What the part does: inside the quick-release wrist of a prosthetic hand, a cam must return to its locked position after a 21 degree turn, clockwise as seen from the hand toward the socket. It must also be pressed 1.5 mm along its axis, toward the socket. One part should do both.

- Torque on the cam: at least 0.5 N m locked, at most 1.2 N m when turned.
- Axial push when locked: 25 to 45 N.
- Room: 11.3 mm along the axis, between the cam's floor and a fixed plate. Outside is a fixed bore of 27.5 mm, and inside a post on the cam of 17.4 mm.
- Torque can be taken on the cam inside its 27.4 mm rim, and on the fixed side in the end face round the bore, out to 44 mm across.
- Greased, closed in, a few turns a day.
- Quantity: 250 a year.

An open-wound torsion spring turns the cam and also pushes it, because its coils have gaps to close.

The wire is 2.2 mm, in three coils of 20.2 mm mean diameter. That gives about 21 N mm per degree. Fitted 30 degrees tight it holds 0.64 N m, and 21 degrees more make 1.09 N m, or about 1,040 MPa of bending (32 x 1,090 / (3.14 x 2.2³)). Squeezed 3.6 mm, it pushes with about 35 N.

The program draws the spring as fitted. It must be wound to its free shape: 14.9 mm long over the wire, 20.8 mm in mean diameter, and 30 degrees short of three turns.

Winding makes the coils smaller. Their inside shrinks from 18.0 mm as fitted to about 17.6 mm with the cam turned, still clear of the 17.4 mm post.

The legs are straight and tangential, so each lies in a plain milled slot. The cam's leg is 5.5 mm and stays inside the rim. The other is 17 mm: about 9 mm cross to the edge of the bore, and the rest lies in the fixed slot. The spring is wound from spring steel wire and phosphated, which holds grease.

CAD program (FreeCAD, mm):

```python
"""Cam spring. An open-wound torsion spring: it turns the cam to the locked position, and presses it toward the socket.
Drawn as fitted: wound 30 degrees tight and squeezed 3.6 mm."""

import FreeCAD as App
import Part
from FreeCAD import Vector

PILOT = 0.5
PLUG_FLOOR = -13.8
CAM_WEB = 1.5
CAM_DROP = 1.5
CAM_WIRE = 2.2
CAM_COIL = 10.1
CAM_COILS = 3
CAM_LEGS = (5.5, 17)
CAM_AT = PLUG_FLOOR + CAM_DROP
CAM_PITCH = (PILOT - CAM_AT - CAM_WEB - CAM_WIRE) / CAM_COILS

start = Vector(CAM_COIL, 0, CAM_WIRE / 2)
end = start + Vector(0, 0, CAM_COILS * CAM_PITCH)

helix = Part.makeHelix(CAM_PITCH, CAM_COILS * CAM_PITCH, CAM_COIL)
helix.translate(Vector(0, 0, CAM_WIRE / 2))
path = Part.Wire(helix.Edges)
profile = Part.Wire(Part.Circle(start, Vector(0, 1, 0), CAM_WIRE / 2).toShape())
coils = path.makePipeShell([profile], True, True)

legs = []
for point, length in ((start, -CAM_LEGS[0]), (end, CAM_LEGS[1])):
    face = min(coils.Faces, key=lambda f: f.CenterOfMass.distanceToPoint(point))
    legs.append(face.extrude(Vector(0, length, 0)))

result = coils.multiFuse(legs)
Part.show(result)
```
